- One of two parallel lengthwise members in the floor frame of a treatment couch. They carry the lifting column between the feet.
- Datum: the beam's head end, which butts on a cross member. A 10 mm end plate covers the foot end at 1615 mm. Two of its M10 threads, for the screws of an arm, open into the beam.
- The column stands at 410 mm, on a plate 12 mm thick welded underneath from 295 to 500 mm. A tie meets the inner side at 1055 mm, an outrigger the outer side at 1495 mm.
- Feet support the frame at -20 and 1495 mm.
- The top face is level with the deck's underside, 118 mm above the floor. Everything below, plate included, stays 20 mm clear of the floor.
- The two beams share 3240 N downward from the column and up to 3000 N m toward the foot end.
- Indoor use, wiped with disinfectant. 800 a year.

The beam has 86 mm of height between deck and plate, and bending decides the section. With the column's full moment, the foot-end reaction is (3240 × 0.43 + 3000) / 1.515 = 2900 N. At the column plate's edge, 995 mm away, each beam carries 1440 N m. Box section 40 × 80 × 3 in S355 takes that at about 110 MPa, and uses 80 mm of the room.

A box also gives flat sides for the tie, the outrigger and the column plate to be welded to. The beam is simply sawn square to 1615 mm.

The cross member closes the head end, and the end plate's two M10 threads are plugged for coating, so a 6.6 mm hole in the lower wall, 60 mm from the head end, vents the tube during welding and coating. It is powder coated together with the welded frame.

The model, in CadQuery:

```python
"""Base beam."""

"""A box section from x = 0 to length. holes: (diameter, x places), through the -z wall."""

import cadquery as cq

BASE_TUBE = (40, 80, 3)
BASE_FOOT = 1210
FOOT_X = (-435, 1080)
END_PLATE_T = 10
BEAM_X = (FOOT_X[0] + BASE_TUBE[0] / 2, BASE_FOOT - END_PLATE_T)
section = BASE_TUBE
length = BEAM_X[1] - BEAM_X[0]
holes = [(6.6, [60])]

w, h, wall = section
bore = (
    cq.Workplane("YZ")
    .rect(w - 2 * wall, h - 2 * wall)
    .extrude(length)
    .edges("|X")
    .fillet(wall)
)
part = (
    cq.Workplane("YZ")
    .rect(w, h)
    .extrude(length)
    .edges("|X")
    .fillet(2 * wall)
    .cut(bore)
)
for d, places in holes:
    part = part.cut(
        cq.Workplane("XY")
        .pushPoints([(x, 0) for x in places])
        .circle(d / 2)
        .extrude(-h)
    )

result = part
```
